40,000 of these a year go on the outer faces of a pool robot's wheels, where they must touch the pool wall before the rim does and soften the bump of a 6.5 kg machine at 15 m/min. The wheel offers a groove of 64.5 mm radius and 3.5 mm width, with a shoulder on its inner side and a lip of 65.5 mm radius outside it that ends 5.5 mm from the shoulder. The tread beside it runs on an 80 mm radius and must keep the floor to itself, and the owner must be able to change the part by hand, in chlorinated water and sun.

Stretch alone can hold this part, which also makes it easy to change. The bore is moulded at 63.1 mm radius for a 64.5 mm seat, so the rubber sits 2.2% stretched in the groove. The front of the bore steps out to 65.5 mm and passes over the wheel's lip, and the 1 mm step behind that lip stops the ring from walking off.

It is 6 mm wide against the wheel's 5.5 mm, so rubber stands 0.5 mm proud and meets the wall before the rim. The outside radius is 77.5 mm as moulded and grows to about 78.7 mm when fitted, still more than 1 mm clear of the floor. The outer front edge is rounded to 2 mm.

EPDM resists sun and chlorine. A press mould that parts at the flat back forms the section, with the bore's step coming from the cavity.

CAD program (CadQuery, mm):

```python
"""Ring. Its z runs outward from the rim's inner edge; the flat back, which lies on the groove's shoulder, is at z = 25."""

import cadquery as cq

TREAD_Z = 3
TREAD_W = 22
RING_R = 77.5
RING_W = 6
LIP_R = 65.5
RING_SEAT_R = 64.5
BEAD_W = 2
STRETCH = 0.978  # treads and rings are made smaller than their seats

back, bore = TREAD_Z + TREAD_W, RING_SEAT_R * STRETCH
groove = back + RING_W - 0.5 - BEAD_W
ring = (
    cq.Workplane("XZ")
    .moveTo(bore, back)
    .lineTo(RING_R, back)
    .lineTo(RING_R, back + RING_W - 2)
    .tangentArcPoint((RING_R - 2, back + RING_W), relative=False)
    .lineTo(LIP_R, back + RING_W)
    .lineTo(LIP_R - 0.5, groove)
    .lineTo(bore, groove)
    .close()
    .revolve(360, (0, 0, 0), (0, 1, 0))
)

result = ring
```
